Between the two belts of a robot's conveyor lie electronics and cables. Cover them with something that wipes clean and lifts off for service. We build 200 a year.

Datum: the plane of the supports' tops, on the centre line above the drive axle; x to the open end. The supports are M4 threaded posts at x −300, 300 and 500, y ±168, and a steel bar, y ±20, from x −315 to 538. On that bar stands a slide rail, 20 mm wide, x −310 to 538, with its top at z 7.

Neighbours: end stop at x −330, whose rubber bumpers reach out to x −310 from z 21 up, belt beams at y ±215, gate pad at x 585. Containers pass on belts at z 8 and must touch neither cover nor screws. Cables run 7 mm below the datum. The cover bears no goods, only a wiping hand, about 50 N.

A cover that lifts off should be light and need no paint that wears, so it is 4 mm 6061, laser-cut, countersunk and anodised. It weighs about 4 kg. Laser-cut edges are sharp, and a wiping hand meets them: before anodising, those of outline and slot are broken by 0.3 mm, above and below.

Its top lies 4 mm under the containers and 3 mm under the slide rail, so a container that sags meets the rail first. The six M4 screws are countersunk flush.

The plate is 911 × 426 mm and keeps 2 mm from end stop, beams and gate pad. A slot 24 mm wide leaves 2 mm round the slide rail. Beside it, 7.7 mm of the plate rests on the bar on each side. The bumpers overhang the plate by 18 mm, so it doesn't lift straight up: its gate end rises first, over the pad, then its other end by 10 mm, so that the slot clears the 7 mm high slide rail, and the plate then draws out from under the bumpers.

The longest gap between posts is 600 mm. Taken as a strip 200 mm wide, each half sags about 3 mm under 50 N at mid-span, which the cables' 7 mm allows.

CAD program (build123d, mm):

```python
"""Deck. Between the belts, from the end stop to the gate."""

from build123d import *

EDGE_BREAK = 0.3  # chamfer on the cut edges, which a wiping hand meets
RISER_X = 300
TUBE_W = 60
END_TUBE_X, GATE_TUBE_X = -500, 500
TUBE_X = (END_TUBE_X, -RISER_X, RISER_X, GATE_TUBE_X)
BELT_Y = 245
BEAM = 60
DECK_T = 4
DECK_GAP = 2
DECK_POST_Y = 168
DECK_TO = 583
BEARER_TO = 538
SLIDE_W = 20
SLIDE_FROM = -310
DECK_W = 2 * (BELT_Y - DECK_GAP) - BEAM
STOP_X = -RISER_X - TUBE_W / 2
CLEAR = {3: 3.4, 4: 4.5, 5: 5.5, 6: 6.6, 8: 9, 10: 11, 12: 12.5}
SUNK_HEAD = {4: 8.96, 5: 11.2, 6: 13.44}
BELOW = (Align.CENTER, Align.CENTER, Align.MAX)
CUT = Mode.SUBTRACT
NEAR, FAR = -1, 1
SIDES = {NEAR: "near", FAR: "far"}


def both(*values):
    return [s * v for v in values for s in SIDES]


def panel(x0, y0, x1, y1, corner=0, mode=Mode.ADD):
    with Locations(((x0 + x1) / 2, (y0 + y1) / 2)):
        if corner:
            RectangleRounded(abs(x1 - x0), abs(y1 - y0), corner, mode=mode)
        else:
            Rectangle(abs(x1 - x0), abs(y1 - y0), mode=mode)


def drill(d, deep, places):
    with Locations(*places):
        Cylinder(d / 2, deep, align=BELOW, mode=CUT)


def countersink(d, sunk, through, places):
    """The seat of an ISO 10642 head that lies 'sunk' under the face."""
    mouth = SUNK_HEAD[d] / 2 + sunk
    drill(CLEAR[d], through, places)
    with Locations(*places):
        Cone(d / 2, mouth, mouth - d / 2, align=BELOW, mode=CUT)


with BuildPart() as deck:
    with BuildSketch():
        panel(STOP_X + DECK_GAP, -DECK_W / 2, DECK_TO, DECK_W / 2, 3)
        panel(SLIDE_FROM - DECK_GAP, -SLIDE_W / 2 - DECK_GAP, BEARER_TO + DECK_GAP, SLIDE_W / 2 + DECK_GAP, 3, CUT)
    extrude(amount=DECK_T)
    rims = deck.edges().group_by(Axis.Z)
    chamfer(rims[0] + rims[-1], EDGE_BREAK)  # outline and slot, below and above
    countersink(4, 0, DECK_T, [(x, y, DECK_T) for x in TUBE_X[1:] for y in both(DECK_POST_Y)])

result = deck.part
```
